Two ball bearings, 20 x 32 x 7 mm, carry a rover's rocker shaft inside one straight 32 mm bore. This part keeps them apart.
- The bore is 57 mm deep, from a shoulder at its outer end to a screwed retainer plate at its inner end. Both bearings and this part fill it.
- The bearings' inner rings turn with the shaft; the outer rings stand still. Each outer ring's end face spans 28 to 32 mm in diameter.
- Side force from the wheels reaches about 150 N, in either direction.
- It must slide in by hand after the first bearing.
- Six pieces a year, turned from bar in a small shop.

The length follows from the bore: 57 less two 7 mm bearings leaves 43 mm, which puts the bearings' centres 50 mm apart.

It may touch only the rings that stand still. The bore is 28.5 mm, just larger than the inside of the outer ring's face, so nothing rubs on the turning ring or shaft. The outside is 31.9 mm, which slides in a 32 mm bore and still guides the sleeve square. That leaves a wall of 1.7 mm.

After 0.3 mm chamfers each end bears on about 104 mm², so 150 N presses at 1.4 MPa. Strength decides nothing, and I turn it from 6061 bar, which is light and quick to cut. The two end faces matter most: they have to be parallel, or they tilt the bearings.

The part in CadQuery (millimetres):

```python
"""Pivot spacer."""

import cadquery as cq

PIVOT_BEARING = (20, 32, 7)
PIVOT_SEATS = (-84, -34)


def sleeve(inner, outer, length, edge=0.3):
    return (
        cq.Workplane("XY")
        .circle(outer / 2)
        .circle(inner / 2)
        .extrude(length)
        .edges("%CIRCLE")
        .chamfer(edge)
    )


def make_pivot_spacer():
    return sleeve(PIVOT_BEARING[1] - 3.5, PIVOT_BEARING[1] - 0.1, PIVOT_SEATS[1] - PIVOT_SEATS[0] - PIVOT_BEARING[2])


result = make_pivot_spacer()
```
